- Job: close the top of a gripper's body over its worm gear, take the worm's thrust, and stop both fingers when fully open.
- Datum: the body's flat top and the worm's axis; z points at the work, and the fingers open along x.
- Body top: 48 mm along x, 29 mm along y, its ends rounded to a 24 mm radius. Below it the body's ends slope outward, to 66 mm along x at z = −10.7. A slot 10.4 mm wide runs along x and holds the finger levers. Grease must not escape through it.
- Thrust bearing: 16 mm across, standing 3 mm above the top. It pushes with up to 1,110 N and needs 0.25 mm of end play.
- Lever pivots: (±30.5, −23) in x and z. Fully open, each lever's flat stop edge lies on a line from its pivot that rises toward the axis at 60°, from about 8 to 18 mm out. Over its pivot each lever is 5.5 mm high, and its outer arm swings up by 46° as the finger closes.
- Links swing past both sides, 30.2 mm apart.
- Gripped parts may touch it. 4,000 a year.

Lid, thrust plate and stops can be one piece: a 7 mm plate, 48 × 29 mm, with two splayed legs reaching 16.1 mm down into the slot. The legs' inner faces lie on the 60° lines, so the levers' edges meet them flat. The legs also fill most of the slot's open ends above the levers, but alone they wouldn't keep the grease in: as a finger closes, a gap of about 2 mm opens between the leg's tip and its lever. So each leg's sloping underside gets a felt strip, 7 × 10 mm and 3 mm thick, glued on after anodising at the lower end of its 7.4 mm flat. The felt's lower edge would reach to about 5 mm from the pivot, and the lever is 5.5 mm high there, so the felt wipes it all the way. With the finger closed it is squeezed to about 2 mm.

Seen along y, plate and legs are one constant section. An extrusion therefore brings them along, and each palm is a 29 mm slice. Milling then narrows the legs to 10 mm, 0.2 mm clear on each side of the slot, and rounds the plate's corners to 10 mm.

A recess 16.5 mm across and 3.25 mm deep takes the bearing with its end play and leaves 3.75 mm of floor. Four countersunk M3 screws at (±15, ±10) carry 1,110 / 4 = 278 N each and leave the face smooth. 6061 is strong enough, and black anodising protects it.

The model, in CadQuery:

```python
"""Palm. z = 0 is the body's top. PALM_Z, THRUST_BEARING and the heights in KNUCKLE_PIVOT and PALM_LEG count from a plane 91 mm below it."""

import math
import cadquery as cq

sin = lambda degrees: math.sin(math.radians(degrees))
cos = lambda degrees: math.cos(math.radians(degrees))
tan = lambda degrees: math.tan(math.radians(degrees))
CLEARANCE = {2.5: 2.9, 3: 3.4, 4: 4.5, 5: 5.5, 6: 6.6, 8: 8.5}
COUNTERSINK = 2.24  # ISO 10642: head over thread diameter
PALM_Z = 91
PALM_R = 24
PALM_THICK = 29
PALM = 7
PALM_SCREWS = [(x, y) for x in (-15, 15) for y in (-10, 10)]
THRUST_BEARING = 89
WORM_END_PLAY = 0.25
KNUCKLE_PIVOT = (30.5, 68)
TONGUE = 10
KNUCKLE_HUB_R, PALM_CORNER = 7, 10
PALM_LEG = (33, 80.3)  # its outer corner, on the body's taper
FORK_CORNER = 4.2
TAIL_STOP = 60
WORM_BEARING_R = 8
WORM_BEARING = 5
PALM_SEAT_R, PALM_SEAT = WORM_BEARING_R + 0.25, THRUST_BEARING + WORM_BEARING + WORM_END_PLAY - PALM_Z


def palm_section():
    """Seen along y. The knuckles' flat edges stop on the two legs when the fingers are fully open.
    The felt strip glued under each leg, 7 x 10 x 3, is not drawn."""
    (x, z), near = KNUCKLE_PIVOT, KNUCKLE_HUB_R + 0.6
    side = [
        (x - (PALM_Z - z) / tan(TAIL_STOP), PALM_Z),
        (x - near * cos(TAIL_STOP), z + near * sin(TAIL_STOP)),
        PALM_LEG,
        (PALM_R, PALM_Z),
        (PALM_R, PALM_Z + PALM),
    ]
    return [(way * u, v - PALM_Z) for way in (1, -1) for u, v in side[::way]]


legs = (
    cq.Workplane("XZ")
    .workplane(offset=-TONGUE / 2)
    .polyline(palm_section())
    .close()
    .extrude(TONGUE)
    # the inner corners, where the legs meet the plate
    .edges("|Y")
    .edges(cq.selectors.BoxSelector((-20, -1, -1), (20, 1, 1)))
    .fillet(FORK_CORNER)
    # the legs' tips
    .edges("|Y")
    .edges(cq.selectors.BoxSelector((-40, -1, -20), (40, 1, -5)))
    .fillet(0.5)
)

palm = (
    cq.Workplane("XY")
    .rect(2 * PALM_R, PALM_THICK)
    .extrude(PALM)
    .edges("|Z")
    .fillet(PALM_CORNER)
    .union(legs)
    .cut(cq.Workplane("XY").circle(PALM_SEAT_R).extrude(PALM_SEAT))
    .copyWorkplane(cq.Workplane("XY", origin=(0, 0, PALM)))
    .pushPoints(PALM_SCREWS)
    .cskHole(CLEARANCE[3], 2 * COUNTERSINK * 1.5, 90)
)

result = palm
```
